- One sheet of a servo motor's stator stack, which is also the motor's bare outer wall. 2.18 million a year.
- Datum: the shaft's axis.
- Rotor: 29.2 mm across, six poles, about 0.9 T peak in the gap; running gap 0.4.
- Winding: nine tooth coils, the first tooth at 70°, wound by a needle through the slot mouths over 0.25 mm liners. Coils and liners need room out to 22 mm from the axis.
- Outside: at most 55 mm square. M5 screws with 8.5 mm heads pass along the stack at four corners, on a 63 mm circle at 45°.
- Four M3 tie screws at (-23.5, 13.5), (13.5, 23.5), (23.5, -13.5) and (-13.5, -23.5); one 3 mm dowel at (23.5, 13.5).
- The sheets are joined by seams along the outside, which must not stand proud.

At over two million a year, the sheet comes from a progressive die, in 0.5 mm M400-50A.

The bore is 30 mm, for the 0.4 mm gap. Teeth are 5.2 mm wide. Over one tooth pitch of 10.5 mm the field averages 0.74 T, so a tooth carries 0.74 × 10.5 / 5.2 = 1.5 T. Behind the slots the iron is narrowest at the corner reliefs, about 5 mm, and carries 0.9 × 15 / 3 / 5 = 0.9 T.

Slot mouths are 2.2 mm wide, which lets the needle in and still leaves tips to hold liner and coil.

The corners are cut back to a 4.5 mm root radius centred on each M5 screw, so its 8.5 mm head passes. Tie holes are 3.4 mm, the dowel's 3.1 mm. Two notches on each side, just under 0.4 mm deep, cover the places where the trimming punches overlap, and take the weld seams below the surface.

The part in build123d (millimetres):

```python
"""Stator lamination."""

import math
from build123d import *

SIDE = 55
HALF = SIDE / 2
MOUNT_PCD = 63
SHEET = 0.5
RELIEF_R, EDGE_R = 4.5, 1.2
MOUNT_AT = MOUNT_PCD / 2 * math.cos(math.radians(45))
LEDGE = MOUNT_AT - RELIEF_R
NOTCH_AT, NOTCH_W, NOTCH_DEPTH = 8.5, 1.6, 0.45
M3_CLEAR = 3.4
SCREW_AT = (23.5, 13.5)
TIES = [(-SCREW_AT[0], SCREW_AT[1]), (SCREW_AT[1], SCREW_AT[0]), (SCREW_AT[0], -SCREW_AT[1]), (-SCREW_AT[1], -SCREW_AT[0])]
DOWELS = [SCREW_AT]  # one clocks each shield on the stack
DOWEL_D = 3
DOWEL_PLAY = 0.1
SLOTS, BORE_D, TOOTH_W = 9, 30, 5.2
SLOT_MOUTH, SLOT_SHOULDER, SLOT_FLOOR, SLOT_R = 2.2, 16.3, 22, 0.75
TEETH = [70 + k * 360 / SLOTS for k in range(SLOTS)]
HALF_PITCH = 180 / SLOTS


def tan(angle):
    return math.tan(math.radians(angle))


def polar(radius, angle):
    return radius * math.cos(math.radians(angle)), radius * math.sin(math.radians(angle))


def turned_by(corners, angle):
    c, s = polar(1, angle)
    return [(x * c - y * s, x * s + y * c, r) for x, y, r in corners]


def rounded(corners, plane=Plane.XY):
    """A face through corners (x, y, radius)."""
    with BuildSketch(plane) as sketch:
        Polygon(*[c[:2] for c in corners], align=None)
        for radius in sorted({c[2] for c in corners} - {0}):
            fillet([v for v in sketch.vertices() if any(r == radius and math.dist((v.X, v.Y), (x, y)) < 1e-4 for x, y, r in corners)], radius)
    return sketch.sketch


def outline(top=HALF):
    """Corners of the body's outline."""
    corner = lambda high: [(HALF, LEDGE, EDGE_R), (LEDGE, LEDGE, RELIEF_R), (LEDGE, high, EDGE_R)]
    far_side = [(x, -y, r) for x, y, r in corner(HALF)[::-1]] + corner(top)
    return far_side + [(-x, y, r) for x, y, r in far_side[::-1]]


def slot_flank(depth, inset=0):
    """Half the slot's width at that distance from the axis."""
    return depth * tan(HALF_PITCH) - (TOOTH_W / 2 + inset) / math.cos(math.radians(HALF_PITCH))


def slot_corners(inset=0):
    """A slot along +x, open toward the bore."""
    floor, mouth = SLOT_FLOOR - inset, SLOT_MOUTH / 2
    side = [(BORE_D / 2 - 1, mouth, 0.3), (SLOT_SHOULDER, mouth, 0.3), (SLOT_SHOULDER, slot_flank(SLOT_SHOULDER, inset), 0.3), (floor, slot_flank(floor, inset), SLOT_R - inset)]
    return [(x, -y, r) for x, y, r in side] + side[::-1]


def lamination_corners():
    """The outline, with two fine notches a side where the trimming punches overlap."""
    notch = lambda y: [(HALF, y - NOTCH_W / 2, 0.5), (HALF - NOTCH_DEPTH, y, 0.5), (HALF, y + NOTCH_W / 2, 0.5)]
    quarter = notch(-NOTCH_AT) + notch(NOTCH_AT) + outline()[3:6]
    return [corner for turn in (0, 90, 180, 270) for corner in turned_by(quarter, turn)]


def stator_opening():
    """The bore and the nine slots."""
    with BuildSketch() as opening:
        Circle(BORE_D / 2)
        with PolarLocations(0, SLOTS, TEETH[0] + HALF_PITCH):
            add(rounded(slot_corners()))
    return opening.sketch


with BuildPart() as lamination:
    with BuildSketch():
        add(rounded(lamination_corners()))
        add(stator_opening(), mode=Mode.SUBTRACT)
        with Locations(*TIES):
            Circle(M3_CLEAR / 2, mode=Mode.SUBTRACT)
        with Locations(*DOWELS):
            Circle((DOWEL_D + DOWEL_PLAY) / 2, mode=Mode.SUBTRACT)
    extrude(amount=SHEET)

result = lamination.part
```
